This gear sits on the upright servo motor that turns a palletizing robot's waist, and drives a wheel of 128 teeth, module 3, whose axis is 240 mm away. Measured down from the motor's mounting face, the wheel's teeth lie at 90 to 125 mm, the 35 mm shaft has its shoulder at 4 and its end, tapped M12, at 79, with a 10 × 8 × 63 mm key, and the casting's floor is at 159. The motor gives up to 96 N m and 3,000 rpm, reverses all day and must lift out with the gear on it through its 114.3 mm pilot hole; 40 a year.

Centre distance and module give the teeth: 2 × 240 / 3 − 128 = 32. The tip circle is 102 mm, so the gear passes the pilot hole with 6 mm to spare on each side.

The shaft ends above the wheel, so a 62 mm hub reaches up to the shaft's shoulder and the teeth hang below, 124 mm in all. They are 41 mm wide and overlap the wheel by 3 mm at each side. A 50 mm recess from below houses a washer and the M12 screw. Its floor lies 2 mm beyond the shaft's end, so the screw clamps the gear and not the bare shaft.

At peak the teeth carry 96 / 0.048 = 2,000 N, which bends them with only about 50 MPa. Wear at 15 m/s matters more, so the 42CrMo4 teeth are hobbed and induction hardened. The bore is ground afterwards.

The model, in build123d:

```python
"""Waist pinion. Z runs up from its lower end, which hangs 128 mm below the motor's mounting face."""

import math
from collections import namedtuple
from build123d import *

Motor = namedtuple("Motor", "square length spigot circle screw flange shaft shaft_l key rotor stator bearing stack_from stack shield cap_from cap")
BIG_MOTOR = Motor(180, 430, 114.3, 200, 12, 20, 35, 79, (10, 8, 63), 110, 156, (45, 85, 19), 60, 170, 272, 360, 130)
SHAFT_SHOULDER = 4
MODULE = 3
PINION_TEETH = 32
BACKLASH = 0.15
PINION_L = 124
PINION_W = 41
PINION_HUB = 62
ON_FLOOR = (Align.CENTER, Align.CENTER, Align.MIN)


def polar(radius, degrees, about=(0, 0)):
    return (about[0] + radius * math.cos(math.radians(degrees)), about[1] + radius * math.sin(math.radians(degrees)))


def outline(corners):
    """A polygon through (u, v) or (u, v, corner radius)."""
    face = Face(Wire.make_polygon([c[:2] for c in corners]))
    for u, v, radius in (c for c in corners if len(c) == 3):
        face = face.fillet_2d(radius, [face.vertices().sort_by_distance((u, v, 0))[0]])
    return face


def turned(profile, plane=Plane.XY):
    """A half section (radius, height[, corner radius]) revolved about the plane's normal."""
    return plane * Solid.revolve(Plane.XZ * outline(profile), 360, Axis.Z)


def prism(face, plane, start, end):
    return Solid.extrude(plane.offset(start) * face, plane.z_dir * (end - start))


def spur_face(teeth):
    """Involute teeth of 20 degrees, the first one on +x."""
    pitch = MODULE * teeth / 2
    base, root, tip = pitch * math.cos(math.radians(20)), pitch - 1.25 * MODULE, pitch + MODULE

    def half_width(r):
        roll = [math.acos(base / max(at, base)) for at in (pitch, r)]
        return math.degrees((math.pi * MODULE - 2 * BACKLASH) / (4 * pitch) + math.tan(roll[0]) - roll[0] - math.tan(roll[1]) + roll[1])

    edges, start = [], max(root, base)
    radii = [start, (start + tip) / 2, tip]
    for middle in (360 * k / teeth for k in range(teeth)):
        rise, fall = ([polar(r, middle + way * half_width(r)) for r in radii] for way in (-1, 1))
        feet = polar(root, middle + half_width(root)), polar(root, middle + 360 / teeth - half_width(root))
        edges += [Edge.make_three_point_arc(*rise), Edge.make_line(rise[2], fall[2]), Edge.make_three_point_arc(*fall), Edge.make_line(*feet)]
        if root < base:
            edges += [Edge.make_line(fall[0], feet[0]), Edge.make_line(feet[1], polar(base, middle + 360 / teeth - half_width(base)))]
    return Face(Wire(edges))


def keyway(motor, start, end):
    """The hub's keyway for a motor's DIN 6885 key, toward +x."""
    return prism(Pos(0, -motor.key[0] / 2) * outline([(0, 0), (keyway_top(motor), 0), (keyway_top(motor), motor.key[0]), (0, motor.key[0])]), Plane.XY, start, end)


def keyway_top(motor):
    return motor.shaft / 2 + motor.key[1] / 2 - 0.4


PINION_BORE_L = BIG_MOTOR.shaft_l - SHAFT_SHOULDER + 2
PINION_FLOOR, PINION_TIP = PINION_L - PINION_BORE_L, MODULE * (PINION_TEETH / 2 + 1)
PINION = [(25, 0), (PINION_TIP, 0), (PINION_TIP, PINION_W), (PINION_HUB / 2, PINION_W), (PINION_HUB / 2, PINION_L - 1), (PINION_HUB / 2 - 1, PINION_L),
          (BIG_MOTOR.shaft / 2 + 0.6, PINION_L), (BIG_MOTOR.shaft / 2, PINION_L - 0.6), (BIG_MOTOR.shaft / 2, PINION_FLOOR), (25, PINION_FLOOR)]

with BuildPart() as pinion:
    add(prism(spur_face(PINION_TEETH), Plane.XY, 0, PINION_W))
    with Locations((0, 0, PINION_W)):
        Cylinder(PINION_HUB / 2, PINION_L - PINION_W, align=ON_FLOOR)
    add(turned([(r + (r == PINION_TIP), z) for r, z in PINION]), mode=Mode.INTERSECT)
    add(keyway(BIG_MOTOR, 0, PINION_L), mode=Mode.SUBTRACT)

result = pinion.part
```
